The floor of a miniature slide switch carries three terminals and closes the case from below. Datum: the centre of its upper face.

The steel case is 7.8 x 3.6 mm inside and 4.4 mm wide outside. Each long wall has a central notch, 4.7 mm long, whose floor is level with the datum; the floor must locate there. Four case tabs, 0.4 mm thick with 0.2 mm inside radius, are then bent under its long edges, 2.35 to 3.8 mm from centre. The circuit board lies 1.5 mm below the datum, and the tabs must clear it by 0.2 mm.

Terminals stand on the long centreline at 2.0 mm pitch. They are 0.3 mm thick: 1.4 mm wide above the datum, 0.7 mm below, with lugs 1.2 mm wide from 0.25 to 0.55 mm down. They must not move, nor let flux up.

At either end a 0.15 mm spring strip must pass with 0.05 mm play. The slider presses down with up to 7 N. Wave soldered; 5 million a year.

Flux must not climb the terminals and they must not shift, so I mould the floor round them instead of pressing them into holes. The resin is PPS-GF40, which insulates and bears wave soldering.

It is 0.8 mm thick. With a 0.4 mm tab below, that leaves 0.3 mm to the board, and 0.25 mm of resin above and below each lug.

The plate is 7.4 x 3.5 mm: 0.2 mm free at each end for the spring strip, and 0.05 mm a side in the case. Being alike at both ends, it fits either way round. Two side tongues, 4.6 mm long and flush with the case's outside, seat in the notches with 0.05 mm at each end.

The upper edge has a 0.15 mm chamfer to enter the case. The lower edge is rounded 0.2 mm to match the inside of the tabs' bend, so that they do not close on a sharp corner.

The model, in CadQuery:

```python
"""Base."""

import cadquery as cq

PITCH = 2.0
LEG_SPAN = 8.2
PLAY = 0.1  # a side, round the slider
SHEET = 0.4
BEND_R = 0.2
LENGTH = LEG_SPAN + SHEET
WIDTH = 4.4
INNER_L = LENGTH - 2 * SHEET
INNER_W = WIDTH - 2 * SHEET
NOTCH_L = 4.7
BASE_T = 0.8
BASE_GAP = 0.2  # at each end, for the detent spring's tongue
BASE_L = INNER_L - 2 * BASE_GAP
BASE_W = INNER_W - PLAY  # between the tabs
BASE_R = 0.3
LEAD_IN = 0.15  # chamfer by which base and slider enter the frame and clear its folds
TONGUE_L = NOTCH_L - PLAY
TONGUE_R = 0.1
PIN_T = 0.3
SHANK_W = 0.7
LUG_W = 1.2  # keys the shank into the base
LUG_L = 0.3


def terminal_row():
    """The shanks and lugs of the three terminals, as far as they sit in the base."""
    shanks = cq.Workplane("XY").rarray(PITCH, 1, 3, 1).rect(SHANK_W, PIN_T).extrude(-BASE_T)
    lugs = (
        cq.Workplane("XY")
        .workplane(offset=-BASE_T / 2)
        .rarray(PITCH, 1, 3, 1)
        .rect(LUG_W, PIN_T)
        .extrude(LUG_L / 2, both=True)
    )
    return shanks.union(lugs)


terminals = terminal_row()
base = (
    cq.Workplane("XY")
    .rect(BASE_L, BASE_W)
    .extrude(-BASE_T)
    .edges("|Z")
    .fillet(BASE_R)
    .faces(">Z")
    .edges()
    .chamfer(LEAD_IN)
    .faces("<Z")
    .edges()
    .fillet(BEND_R)  # the tabs fold round this edge
)
# seats in the long walls' notches
tongue = cq.Workplane("XY").rect(TONGUE_L, WIDTH).extrude(-BASE_T).edges("|Z").fillet(TONGUE_R)

result = base.union(tongue).cut(terminals)
```
